Inside a robot mower's console, this part presses a rubber keypad and a display window up against the deck so that they seal. Heights are from its upper face, x forward and y left from the drive axle. Six bosses with 2.3 mm holes end on that face at x -104, -78 and -46.5, y ±24. The rubber covers x -99.5 to -50.4 and y ±34.8, and pushes back with about 140 N in all. Five nubs of 4 mm come down at x -91, y 0, ±14 and ±28. The display must be seen through an area of 17 x 62 mm centred on x -62, and its glass lies 2 mm below the upper face. It is dry there, apart from some condensation. The yearly need is 20,000.

Only 2 mm lie between the seal and the display's glass, so stiffness has to come from the material. Steel of 1.52 mm leaves 0.48 mm.

The strip between keys and window is about 17 mm wide and spans 48 mm between screws. With a third of the load, 47 N, it bends 5 x 47 x 48³ / (384 x 206,000 x 5) = 0.07 mm, so the seal keeps its squeeze. A glass-filled plastic plate of that thickness would bend some thirty times as much and touch the display.

It is a flat blank, so one stroke of a compound die can cut outline and holes together, and galvanised sheet needs no coating afterwards for a dry place.

The plate is 66.5 x 69.6 mm and backs the whole rubber. It has six 3.3 mm screw holes, five 7 mm holes that give each nub 1.5 mm all round, and an opening of 17 x 62 mm for the display.

The model, in build123d:

```python
"""Clamp plate. It alone carries the seals' squeeze; its underside lies on z = 0."""

from build123d import *

def both(places):
    """The places on the left side, and their mirror images."""
    return [(p[0], side * p[1], *p[2:]) for p in places for side in SIDES]


SIDES = (-1, 1)
SMALL_CLEAR = 3.3
LCD_X = -62
LCD_VIEW = (17, 62)
KEY_X = -91
KEYS = [14 * k for k in range(-2, 3)]
MAT_HALF = 34.8
PLATE, PLATE_T, PLATE_SCREWS, NUB_HOLE = (-108.5, -42, MAT_HALF), 1.52, both([(-104, 24), (-78, 24), (-46.5, 24)]), 7

rear, front, half = PLATE
with BuildPart() as plate:
    with BuildSketch():
        with Locations(((rear + front) / 2, 0)):
            RectangleRounded(front - rear, 2 * half, 3)
        with Locations((LCD_X, 0)):
            RectangleRounded(*LCD_VIEW, 2, mode=Mode.SUBTRACT)
        with Locations(*((KEY_X, y) for y in KEYS)):
            Circle(NUB_HOLE / 2, mode=Mode.SUBTRACT)
        with Locations(*PLATE_SCREWS):
            Circle(SMALL_CLEAR / 2, mode=Mode.SUBTRACT)
    extrude(amount=PLATE_T)

result = plate.part
```
